A status lamp has to show on the front of a lab instrument as a thin bar of light. Please design the piece that brings the light from lamp to surface and holds the lamp.

The moulded front has a level slot, 16.2 wide and 2.6 high with 0.7 mm corners, running straight from front to back. Datum is the slot's centre at the outer face. There the face slopes back at 42.5° from level and bows slightly across its width; the wall is about 3.7 mm thick measured along the slot. The lamp is a 3 mm LED with a 3.8 mm flange; from flange to tip it measures 4.2 mm. Its axis lies 3 mm to the side of the slot's centre, toward the machine's middle. There are 25 mm free behind the face.

The surface is wiped with ethanol, and liquid must not enter. 800 a year.

The piece must let light through, fill a slot and end flush with a face that slopes and bows. Moulded polycarbonate of a light-diffusing grade gives all of that in one shot. A clear grade won't do: light that runs straight along the bar meets the sloped end at 90 - 42.5 = 47.5° from square, and beyond 39° polycarbonate (index 1.585) reflects all of it, here down into the housing. Nor does light from the lamp spread more than 39° to the side in it, so the 2.5 mm of the bar farthest from the lamp would stay dark. The diffusing grade scatters light to the whole end, which is brightest in front of the lamp.

The bar is 16.1 x 2.5 mm at its rear end, 0.05 mm smaller all round than the slot, and tapers by 0.5° toward the front. The taper releases it from the mould and leaves a thin gap for adhesive, which holds the bar and closes the slot. Its front end follows the housing's own surface, so no edge stands out to catch a cloth. Nothing on the piece stops it at that depth: it is pushed from behind against a flat PTFE block held on the face, and stays there until the adhesive has set.

Behind the bar, 8.3 mm from the face, a round socket 6.5 mm long holds the lamp. Its bore is 3.1 mm for the 3 mm LED and 5.3 mm deep. The flange seats on the socket's end, and the tip stops 1.1 mm short of the bottom. The LED is 0.1 mm loose in the bore, so a drop of adhesive under the flange holds it. The socket tapers slightly too, so that it leaves the mould.

CAD program (OpenSCAD, mm):

```openscad
// Light pipe, placed as in the machine: x to the right, y to the rear, z up, with x = 0 in the machine's middle.
// The slot's centre at the outer face lies at (81, -93.3, 219.5).

$fn = 96;

TOP = 229.5;
FRONT = -135;
BOW = 800;  // radius of the front in plan
NOSE = [-150.5, 171];
SLOPE = 42.5;
LIGHT_X = 81;
LIGHT_Z = 219.5;
LIGHT_W = 16;
LIGHT_H = 2.4;
LIGHT_Y = -85;

// The upright plane at y: a sketch on it is in x and z, and its normal points to the front.
module across(y) {
    translate([0, y, 0]) rotate([90, 0, 0]) children();
}

// The sloped front of the housing above the nose, swept along the bow.
module skin() {
    height = TOP - NOSE[1];
    reach = FRONT + BOW - NOSE[0];
    translate([0, FRONT + BOW, NOSE[1]])
        cylinder(h = height, r1 = reach, r2 = reach - height / tan(SLOPE), $fn = 1440);
}

// A rounded rectangle, extruded with all its sides leaning in by the taper.
module tapered_bar(width, height, r, length, taper) {
    hull()
        for (x = [-1, 1], y = [-1, 1])
            translate([x * (width / 2 - r), y * (height / 2 - r), 0])
                cylinder(h = length, r1 = r, r2 = r - length * tan(taper));
}

module pipe() {
    intersection() {
        across(LIGHT_Y)
            translate([LIGHT_X, LIGHT_Z, 0])
                tapered_bar(LIGHT_W + 0.1, LIGHT_H + 0.1, 0.65, 16, 0.5);
        skin();
    }
    // socket for the lamp
    across(LIGHT_Y)
        translate([LIGHT_X - 3, LIGHT_Z, 0])
            difference() {
                translate([0, 0, -6.5]) cylinder(h = 6.5, r1 = 2.65, r2 = 2.75);
                translate([0, 0, -1.2 - 6]) cylinder(h = 6, r = 1.55);
            }
}

pipe();
```
